- One sheet of a hybrid stepper's rotor, which has four segments, each 11 mm long, with an axially magnetised ring between the two of a pair.
- The motor makes 200 full steps a turn with two phases. The second segment of each pair must stand half a tooth from the first.
- Shaft: 10.05 mm seat on the axis, with a single flat 4.325 mm from the axis along its whole length. It carries 1.9 N m.
- Stator: 35 mm bore, teeth 7.2 degrees apart. Fits, heat and side load can push the rotor 0.06 mm off centre.
- Ring magnets: 32 mm outside, 10.2 mm bore.
- Flux alternates at up to 417 Hz, at 500 rpm.
- Sheets must hold together as a segment before they go on the shaft.
- 840,000 a year: 84 in each of 10,000 motors. A separate end sheet of the same outline completes each segment.

Two phases make four full steps per tooth pitch, so 200 steps need 50 teeth. At 417 Hz solid iron would waste power in eddy currents; I stamp 0.5 mm electrical steel, which also suits 840,000 pieces.

The outside is 34.84 mm. That leaves 0.08 mm to the stator, just more than the 0.06 mm the rotor can wander. The gaps between teeth are 1.28 mm wide and 0.9 mm deep, which leaves each tooth about 0.42 of the pitch.

The half-tooth offset could take a second die or a second flat. Instead the teeth stand a quarter pitch off the hole's flat. Turn a segment over on the same flat and its teeth move by half a pitch, 3.6 degrees.

The hole is 10 mm, a nominal 0.05 mm press on the shaft. Four half-sheared buttons, 2.5 mm across and 0.25 mm high, lock each sheet into the next.

CAD program (CadQuery, mm):

```python
"""Rotor lamination."""

import math
import cadquery as cq

SHEET = 0.5
BORE = 35
AIR_GAP = 0.08
TEETH, GAP_W, GAP_DEPTH = 50, 1.28, 0.9  # teeth are 0.42 of the pitch wide
LOCK_D, LOCK_H = 2.5, 0.25  # half-sheared interlocks
ROTOR_HOLE = 10
SEAT_FLAT = 0.7
ROTOR_LOCK_R = 12
ROTOR_LOCKS = 4
ROTOR_D = BORE - 2 * AIR_GAP
TOOTH_ANGLE = 360 / TEETH
ROTOR_GAP_START = 0.25 * TOOTH_ANGLE  # a quarter tooth off the flat, so a segment that is turned over stands half a tooth on


def rotor_hole():
    r = ROTOR_HOLE / 2
    y = SEAT_FLAT - r
    x = math.sqrt(r**2 - y**2)
    return (
        cq.Workplane("XY")
        .moveTo(-x, y)
        .threePointArc((0, r), (x, y))
        .close()
        .extrude(SHEET)
        .edges("|Z")
        .fillet(SHEET)
    )


def rotor_blank():
    gaps = (
        cq.Workplane("XY")
        .polarArray(ROTOR_D / 2, ROTOR_GAP_START, 360, TEETH)
        .slot2D(2 * GAP_DEPTH, GAP_W)
        .extrude(SHEET)
    )
    return cq.Workplane("XY").circle(ROTOR_D / 2).extrude(SHEET).cut(gaps).cut(rotor_hole())


def locks(z):
    return (
        cq.Workplane("XY", origin=(0, 0, z))
        .polarArray(ROTOR_LOCK_R, 0, 360, ROTOR_LOCKS)
        .circle(LOCK_D / 2)
        .extrude(LOCK_H)
    )


result = rotor_blank().cut(locks(0)).union(locks(SHEET))
```
